The tail of a toothed belt lies in the underside of its clamp and has to be held there. The same part carries the loose clamp along two guide rails during assembly.

Datum: the inner end of the belt's straight tail, and the clamp's centre plane; mm.

- Tail: three teeth, 15 long and 70 wide. Its back is 1.5 thick and must be pressed to 1.3.
- Beyond it, from 15.3 to 25, the clamp has a flat heel, level with the pressed belt, with two M4 threads at 20, 20 either side of the centre plane.
- Each tooth pulls with up to 177 N on 25° flanks.
- Rails: their tops lie 4.5 below the heel when the clamp is in place, and start 30.5 from the centre plane.
- Dry halls.
- 4,000 a year.

Three teeth on 25° flanks push the tail out with 3 × 177 × tan 25° = 250 N. A flat plate screwed to the heel can hold that as a short cantilever. At 2 mm thick and 70 wide, bending from its screws, it gives about 0.13 mm at the free edge, less than the 0.2 mm by which the belt is squeezed. It also clears the rails by 2.5 mm in service.

A flat outline with two holes needs no tooling, so it is laser-cut from 6061 sheet and tumbled, which takes the sharp edges off where it slides.

It covers the whole underside, 25 × 70. That width reaches 4.5 mm onto each rail, enough to carry the loose clamp. The corners have a 2 mm radius. The two 4.5 mm holes put the screw heads between the rails, out of the way of the slide.

The part in build123d (millimetres):

```python
"""Belt keeper. It also serves as the sledge on which the loose clamp slides along both rails."""

from build123d import *

SIDES = (-1, 1)
CLEAR = {4: 4.5, 5: 5.5, 6: 6.6}
BELT_W = 70
BELT_PITCH = 5
TOP_TEETH = 5
CLAMP_L = TOP_TEETH * BELT_PITCH
KEEPER_T, KEEPER_SCREW_X, KEEPER_SCREW_Y = 2, 20, 20  # plate that presses the belt's tail into the clamp
KEEPER_SCREWS = [(KEEPER_SCREW_X, s * KEEPER_SCREW_Y) for s in SIDES]

with BuildPart() as keeper:
    with BuildSketch():
        RectangleRounded(CLAMP_L, BELT_W, KEEPER_T, align=(Align.MIN, Align.CENTER))
        with Locations(*KEEPER_SCREWS):
            Circle(CLEAR[4] / 2, mode=Mode.SUBTRACT)
    extrude(amount=KEEPER_T)

result = keeper.part
```
